Pneumatic valves on a turning turret need a case against dust and knocks. This is the case without its lid.

Datum: the middle of its back; across, up, out.
- Inside, a 276 × 370 mm plate carries the valves. Plate and case are held to the turret by the same four M8 screws, at (±95, −110) and (±95, 172).
- Valves and tubes stand up to 148 out from the back.
- Hoses leave through the back by 32 mm grommet holes at (−66, −160), (72, 80) and (75, −155). Two smaller ones leave through the bottom, by 14 mm grommet holes at 110 across, 100 out and 52 across, 70 out.
- The lid slips over the open rim. Two M5 screws on each side hold it, 130 above and below the middle, 151 out.
- Indoors, opened for service. 40 a year.

The valve plate carries all the weight, so the case is only a skin. DC01 sheet of 1.5 mm, laser-cut with every hole and folded up on four sides, needs no tooling at 40 a year.

It measures 300 × 390 outside, which leaves at least 8.5 mm round the valve plate for getting it in. The depth of 160 covers the tubes at 148.

The corners are not welded. Each fold stops 4 mm short of the corner so that the sheet does not tear; above the folds the walls reach out again and leave a slit of about 0.4 mm. That is enough against dust and saves welding and grinding before painting. Where the folds stop, each of the four back corners has a hole about 3 mm wide, which left open would let dust in. These holes are filled from inside with polyurethane sealant, after painting and before the valve plate goes in.

Sheet this thin cannot hold an M5 thread that is opened at every service. The side walls have 6.4 mm holes for pressed-in clinch nuts instead. The back has 9 mm clearance holes for the M8 screws.

The model, in CadQuery:

```python
"""Cabinet."""

import cadquery as cq

SHEET_T = 1.5
SHEET_R = 1.5
LID_LIFT = 1
LID_RIM = 20
WIDTH, HEIGHT, DEPTH = 300, 390, 160
LID_BOLTS = (-130, 130)
PLATE_BOLTS = [(u, v) for u in (-95, 95) for v in (-110, 172)]
CABINET_WAYS = {"ram": (-66, -160), "arm": (72, 80), "feed": (75, -155)}  # hose holes through to the turret
CABINET_WAY_D, TANK_WAY, BRAKE_WAY = 32, (110, 100), (52, 70)


def folded_section(x, depth, t, r, plane):
    """A strip of sheet with its outer walls at -x and x, bent to the inner radius r."""
    outer_r = r + t
    return (
        cq.Workplane(plane)
        .moveTo(-x, depth)
        .lineTo(-x, outer_r)
        .tangentArcPoint((outer_r, -outer_r))
        .lineTo(x - outer_r, 0)
        .tangentArcPoint((outer_r, outer_r))
        .lineTo(x, depth)
        .lineTo(x - t, depth)
        .lineTo(x - t, outer_r)
        .tangentArcPoint((-r, -r))
        .lineTo(-x + outer_r, t)
        .tangentArcPoint((-r, r))
        .lineTo(-x + t, depth)
        .close()
    )


CORNER_RELIEF, CORNER_GAP = SHEET_T + SHEET_R + 1, SHEET_T + 0.3
CLINCH = {5: (6.4, 8.7, 2), 6: (8.7, 11, 4)}  # hole, body, height

x, y = WIDTH / 2, HEIGHT / 2
tray = folded_section(x, DEPTH, SHEET_T, SHEET_R, "XZ").extrude(y - CORNER_RELIEF, both=True)
tray = tray.union(folded_section(y, DEPTH, SHEET_T, SHEET_R, "YZ").extrude(x - CORNER_RELIEF, both=True))

# above the folds the walls reach out to close the corners; sealant fills the holes left below
above_folds = cq.Workplane("XY", origin=(0, 0, CORNER_RELIEF))
side_walls = above_folds.pushPoints([(side * (x - SHEET_T / 2), 0) for side in (-1, 1)]).box(
    SHEET_T, HEIGHT - 2 * CORNER_GAP, DEPTH - CORNER_RELIEF, centered=(True, True, False)
)
end_walls = above_folds.pushPoints([(0, side * (y - SHEET_T / 2)) for side in (-1, 1)]).box(
    WIDTH - 2 * CORNER_GAP, SHEET_T, DEPTH - CORNER_RELIEF, centered=(True, True, False)
)
tray = tray.union(side_walls).union(end_walls)

plate_holes = cq.Workplane("XY").pushPoints(PLATE_BOLTS).circle(9 / 2).extrude(SHEET_T)
hose_holes = cq.Workplane("XY").pushPoints(list(CABINET_WAYS.values())).circle(CABINET_WAY_D / 2).extrude(SHEET_T)
lid_nuts = (
    cq.Workplane("YZ")
    .pushPoints([(v, DEPTH + LID_LIFT - LID_RIM / 2) for v in LID_BOLTS])
    .circle(CLINCH[5][0] / 2)
    .extrude(x, both=True)
)
south_holes = (
    cq.Workplane("XZ", origin=(0, -y, 0))
    .pushPoints([TANK_WAY, BRAKE_WAY])
    .circle(14 / 2)
    .extrude(-SHEET_T)
)
tray = tray.cut(plate_holes).cut(hose_holes).cut(lid_nuts).cut(south_holes)

result = tray
```
